In the guard of a packaging machine a small opening is left at one corner, and fingers must not get through it. Measured from the inner face of the sill on the left, it is 40 mm wide, up to a clear plastic sheet on the right. Its top is the underside of a 40 mm stainless rail, part of a welded frame; its bottom is the top of a steel cabinet, 111 mm lower. The cabinet's end wall faces the opening and stands 2 mm behind the place for the closing piece. In front there is free room. A hand may push on it with 100 N. The guard is wiped daily, and 20 are wanted each year.

Only the rail is part of the same welded frame, so the piece hangs from it by its top edge and is 304 like the rail. A flat laser-cut rectangle is enough: 39 x 121 x 3 mm.

The width leaves 1 mm in all beside the sill and the plastic sheet, too little for a finger and enough for welding tolerance. The height is 10 mm more than the opening, so the lower end overlaps the cabinet's end wall.

That overlap also carries the load. Held only at the top, the plate would bend about 3.5 mm under 100 N at its lower edge. Pushed inwards, it meets the cabinet after 2 mm and rests there, and the steel stays below 150 MPa wherever the hand pushes. It needs no holes or folds.

CAD program (FreeCAD, mm):

```python
"""Corner plate."""

import FreeCAD as App
import Part
from FreeCAD import Vector

GUARD_Z0 = 710
POST = 40
BOTTOM_RAIL_Z0 = 821
CORNER_PLATE = Vector(POST - 1, 118 - 115, BOTTOM_RAIL_Z0 - (GUARD_Z0 - 10))  # shuts the gap between sill and plastic sheet before the cabinet

# The piece's origin is its middle.
result = Part.makeBox(CORNER_PLATE.x, CORNER_PLATE.y, CORNER_PLATE.z, CORNER_PLATE * -0.5)
Part.show(result)
```
